- Pressed by one finger to unlatch a centrifuge's lid; it must stay captive in the housing.
- Datum: the plane where it touches the latch at rest, on the hole's centre; forward is positive, mm.
- Hole in the housing: an arched slot 23.5 x 6.5, its middle 1 higher than its ends. The wall's outer face is about 6 forward and, along the arch, curves back at a radius of about 65.
- Rest stops: two ribs at x ±12.6 to ±13.8, their rear faces 1.2 forward.
- End stops: two ribs at x ±11, 2 behind the datum.
- The latch pushes forward at the centre with 3 N, rising to 6 N after 2 mm.
- Goes in from inside the housing.
- Touched with gloves, wiped with ethanol.
- 10,000 a year.

What counts here is a smooth 2 mm stroke and no way out through the front. The button is an ABS moulding, 23 x 6 mm at the back, and its taper leaves about 0.3 mm all round in the hole. It is 9.2 mm long, so it stands about 3 mm proud of the wall and is still proud when fully pressed. Its face has a 70 mm radius to follow the wall, with 1 mm rounded edges for the finger.

Two ears, 1.2 mm thick, widen the back to 28 mm. They meet the rest stops squarely and can't pass the hole. The body is hollow from behind, with side walls of about 1.4 mm and a face of 2.1 mm at most, which avoids sink marks on the face. A 1 mm web across the hollow carries the push to the latch at the centre. The body's sides taper by 1 degree toward the front, so the mould parts simply at the back.

CAD program (CadQuery, mm):

```python
"""Release button."""

import math
import cadquery as cq

DRAFT = 1
BUTTON_W = 23
BUTTON_H = 6
BUTTON_L = 9.3
BUTTON_ARCH = 1
EAR_T = 1.2


def button_outline(more=0):
    """The arched outline of the release button."""
    half = (BUTTON_W - BUTTON_H) / 2
    r = (half**2 + BUTTON_ARCH**2) / (2 * BUTTON_ARCH)
    cy = BUTTON_ARCH / 2 - r
    a = math.asin(half / r)
    h = BUTTON_H / 2 + more
    low_x, low_y = (r - h) * math.sin(a), cy + (r - h) * math.cos(a)
    high_x, high_y = (r + h) * math.sin(a), cy + (r + h) * math.cos(a)
    tip_x, tip_y = half + h * math.cos(a), -BUTTON_ARCH / 2 - h * math.sin(a)
    arch = (
        cq.Workplane("XY")
        .moveTo(-low_x, low_y)
        .threePointArc((0, BUTTON_ARCH / 2 - h), (low_x, low_y))
        .threePointArc((tip_x, tip_y), (high_x, high_y))
        .threePointArc((0, BUTTON_ARCH / 2 + h), (-high_x, high_y))
        .threePointArc((-tip_x, tip_y), (-low_x, low_y))
        .wire()
    )
    return cq.Sketch().face(arch.val())


def make_release_button():
    button = cq.Workplane("XY").placeSketch(button_outline()).extrude(BUTTON_L, taper=DRAFT)
    # the face follows the wall
    wall = cq.Workplane("XZ", origin=(0, 10, BUTTON_L - 70.1)).circle(70).extrude(20)
    button = button.intersect(wall).faces(">Z").edges().fillet(1)
    # ears that keep it captive
    ears = cq.Workplane("XY", origin=(0, -BUTTON_ARCH / 2, 0)).box(
        BUTTON_W + 5, 3.4, EAR_T, centered=(True, True, False)
    )
    # a web that pushes the latch
    pockets = (
        cq.Workplane("XY")
        .placeSketch(button_outline(-1.4).rect(1, BUTTON_H, mode="s"))
        .extrude(BUTTON_L - 2.2, taper=DRAFT)
    )
    return button.union(ears).cut(pockets)


result = make_release_button()
```
